Two planetary stages in a hand prosthesis run inside this fixed ring, one above the other, in grease; each has three planets of 32 teeth, module 0.3, profile shift -0.4 and 2 mm width, orbiting at 6.3 mm round a 10-tooth sun, and the reaction on the ring reaches 0.8 N·m. A motor mount above and a lock housing below, with seats 8.2 mm apart, each centre in it by a spigot of 21.46 mm that is 0.6 mm long, and two M2 screws clamp the stack 13.2 mm from the axis at -20° and 160°. At 90° a gear of 11 mm tip diameter turns 18 mm from the axis, and 2,000 rings a year are wanted.

Sun and planets fix the ring's teeth: 10 + 2 × 32 = 74. Both stages have the same gears, so one set of teeth serves both and is broached straight through the 8.2 mm length.

The tooth tips lie on 21.5 mm, and the spigots centre directly in them without a separate bore. The neighbouring gear leaves 12.5 mm of radius. I take 12.2, which keeps 0.85 mm of steel behind the tooth gaps.

That thin wall is why the ring is 42CrMo4, bought quenched and tempered: it needs no hardening afterwards, which could distort it. The second stage loads each planet's mesh with only about 0.72 N·m / (3 × 11.1 mm) = 22 N.

The outside is milled, with two ears of 2.3 mm radius and 2.2 mm holes for the screws, and blackened.

The model, in CadQuery:

```python
"""Ring gear."""

import math
import cadquery as cq


def polar(radius, angle, about=(0, 0)):
    return (about[0] + radius * math.cos(math.radians(angle)), about[1] + radius * math.sin(math.radians(angle)))


CLEAR = {2: 2.2, 2.5: 2.7, 3: 3.2}  # ISO 273 fine
HEAD_MODULE = 0.3
RING_TEETH = 74
HEAD_SHIFT = 0.4
PRESSURE_ANGLE, BACKLASH = 20, 0.06  # backlash in modules
MOTOR_Z = 4.5
HEAD_R = 12.2
EAR_AT = 13.2
EAR_ANGLE = -20
EAR_D = 4.6
MOUNT_WALL = 1.5
RING_BORE = 21.5
RING_SPIGOT = 0.6
PLANET_W, CARRIER_T, HEAD_PLAY, HEAD_WASHER = 2, 2.1, 0.1, (21.2, 5, 0.3)


def teeth(module, count, shift, ring_bore):
    """The involute hollow of a ring gear, with a tooth of the ring on +x."""
    pitch_r, pressure = module * count / 2, math.radians(PRESSURE_ANGLE)
    base_r, root_r = pitch_r * math.cos(pressure), ring_bore / 2
    tip_r = module * (count / 2 + 1 + shift) + module / 4
    thick = module * (math.pi / 2 + 2 * shift * math.tan(pressure) + BACKLASH)

    def half(radius):
        roll = math.acos(min(base_r / radius, 1))
        return math.degrees(thick / 2 / pitch_r + math.tan(pressure) - pressure - math.tan(roll) + roll)

    radii = [root_r + (tip_r - root_r) * (k / 4) ** 1.5 for k in range(5)]
    step = 360 / count
    gear = cq.Workplane("XY").moveTo(*polar(root_r, step / 2 - half(root_r)))
    for angle in (step * (k + 0.5) for k in range(count)):
        gear = (
            gear.spline([polar(r, angle - half(r)) for r in radii[1:]], includeCurrent=True)
            .threePointArc(polar(tip_r, angle), polar(tip_r, angle + half(tip_r)))
            .spline([polar(r, angle + half(r)) for r in radii[-2::-1]], includeCurrent=True)
            .threePointArc(polar(root_r, angle + step / 2), polar(root_r, angle + step - half(root_r)))
        )
    return gear.close()


HEAD_EARS = [polar(side * EAR_AT, EAR_ANGLE) for side in (1, -1)]
MOUNT_Z, STAGE_L = MOTOR_Z - MOUNT_WALL, PLANET_W + CARRIER_T + 2 * HEAD_PLAY
HEAD_WASHER_Z = MOUNT_Z - HEAD_WASHER[2]
DRIVER_Z = HEAD_WASHER_Z - 2 * STAGE_L
LOCK_TOP = DRIVER_Z + CARRIER_T - 2 * HEAD_PLAY
RING_Z, RING_TOP = LOCK_TOP - RING_SPIGOT, MOUNT_Z + RING_SPIGOT


def head_outline():
    """The round head, with tangent flanks out to its two ears."""
    touch = math.degrees(math.acos((HEAD_R - EAR_D / 2) / EAR_AT))
    outline = cq.Workplane("XY").moveTo(*polar(HEAD_R, EAR_ANGLE - touch))
    for ear, angle in zip(HEAD_EARS, (EAR_ANGLE, EAR_ANGLE + 180)):
        outline = (
            outline.lineTo(*polar(EAR_D / 2, angle - touch, ear))
            .threePointArc(polar(EAR_D / 2, angle, ear), polar(EAR_D / 2, angle + touch, ear))
            .lineTo(*polar(HEAD_R, angle + touch))
            .threePointArc(polar(HEAD_R, angle + 90), polar(HEAD_R, angle + 180 - touch))
        )
    return outline.close()


def head_section():
    return head_outline().pushPoints(HEAD_EARS).circle(CLEAR[2] / 2)


def ring_teeth():
    return teeth(HEAD_MODULE, RING_TEETH, -HEAD_SHIFT, RING_BORE)


ring = head_section().extrude(RING_TOP - RING_Z).cut(ring_teeth().extrude(RING_TOP - RING_Z))

result = ring
```
